On each side of an underwater crawler a sloping frame tube must carry two pivots and a lifting point. Please design the piece that joins them.

Take the head's pivot as origin, x forward, z up. The crank's pivot is at (106, -171). Both pivots are round steel bosses, 36 mm across, square to the side view. The frame tube is 40 mm square; its centreline passes 159 mm below the origin and falls forward at 30 degrees. Your piece lies against its inner face.

Either pivot may load it with 4.1 kN parallel to its plane, on a pin that stands inward: the load acts up to 61 mm inward of the tube's inner face. The crane takes a 1 t shackle on each side, above the centre of mass at x = 15. Each side lifts 1,125 N, and with the hook 800 mm above the eyes the sling also pulls inward with 400 N. Sandy drinking water; 40 a year.

All the interfaces lie in one plane, so this is a flat plate: 12 mm stainless steel 316, cut by laser. Its foot overlaps the frame tube's inner face, where it can be welded along the edges.

The bosses sit in 36.2 mm holes, which leave 0.2 mm for welding. 4.1 kN on 36 x 12 mm is only 9.5 MPa, but it acts up to 55 mm from the plate's middle, and bends it with 226 N m. That sets the thickness. The crank's pivot lies 23 mm above the tube's edge, so about 36 + 2 x 23 = 82 mm of plate takes the bending: 4,100 x 55 / (82 x 12² / 6) = about 115 MPa, and 316 yields at about 205.

An 8 mm plate would be too thin. Its middle lies 57 mm from the load, and it would see 4,100 x 57 / (82 x 8² / 6) = about 270 MPa.

The sling asks for less. The 22 mm eye stands 51 mm above the head's pivot, about 170 mm above the tube. An inward pull of 400 N bends the plate there with 68 N m. A 1 t shackle is about 17 mm wide inside, so it goes over the 12 mm plate.

A three-cornered window saves weight, but leaves a leg at least 49 mm wide behind it, under the eye. Even alone, that leg would see 68,000 / (49 x 12² / 6) = about 58 MPa. Under the head's pivot, and again alone, it would see 4,100 x 55 / (49 x 12² / 6) = about 190 MPa. A large hollow joins eye and crank without a sharp corner.

CAD program (OpenSCAD, mm):

```openscad
// Pivot plate, drawn in the side view: x forward, y up, z through its thickness. The head's pivot lies at PIVOT, not at the origin.

$fn = 96;

HEAVY = 12;  // the pivots' pins stand inward, and bend the plate
WELD_GAP = 0.2;  // on the diameter, where a round piece is welded into a cut hole
AXLE_Z = 114;
TUBE = 40;
RAIL_TOP = AXLE_Z + TUBE / 2;
POST_FOOT = [-43, RAIL_TOP];
POST_ANGLE = 60;
POST_L = 386;
BRACE_ANGLE = POST_ANGLE - 90;
BRACE_TOP = polar(TUBE / 2, BRACE_ANGLE, polar(POST_L - TUBE / 2, POST_ANGLE, POST_FOOT));
LIFT_EYE = [439, 497];  // over the centre of mass, for a 1 t shackle on each side
LIFT_EYE_D = 22;
PIVOT = [424, 446];
CRANK = [530, 275];
BOSS_D = 36;

function polar(length, angle, start = [0, 0]) = start + length * [cos(angle), sin(angle)];

function full_turn(angle) = (angle % 360 + 360) % 360;

// the direction of the band's straight run from circle a to circle b
function way(a, b) =
    atan2(b.y - a.y, b.x - a.x) + asin((a.z - b.z) / norm([b.x - a.x, b.y - a.y]));

// The face inside a band laid anticlockwise round circles [x, y, r]; a negative r is a hollow.
module around(circles) {
    n = len(circles);
    polygon([
        for (k = [0 : n - 1])
            let (
                c = circles[k],
                come = way(circles[(k + n - 1) % n], c),
                go = way(c, circles[(k + 1) % n]),
                turn = c.z > 0 ? full_turn(go - come) : -full_turn(come - go),
                steps = max(1, ceil($fn * abs(turn) / 360))
            )
            for (i = [0 : steps])
                let (a = come + turn * i / steps)
                [c.x + c.z * sin(a), c.y - c.z * cos(a)]
    ]);
}

module disc(d, at = [0, 0]) {
    translate(at) circle(d = d);
}

foot = [for (along = [235, 485])
    polar(TUBE / 4, BRACE_ANGLE - 90, polar(along, BRACE_ANGLE, BRACE_TOP))];

module face() {
    around([
        concat(foot[0], 4),
        concat(foot[1], 4),
        concat(CRANK, 32),
        [503, 462, -40],
        concat(LIFT_EYE, LIFT_EYE_D + 2),
        [PIVOT.x + 2, PIVOT.y + 4, 32]
    ]);
}

module window() {
    around([[425, 339, 14], [478, 306, 14], [445, 378, 14]]);
}

linear_extrude(height = HEAVY)
    difference() {
        face();
        disc(BOSS_D + WELD_GAP, PIVOT);
        disc(BOSS_D + WELD_GAP, CRANK);
        disc(LIFT_EYE_D, LIFT_EYE);
        window();
    }
```
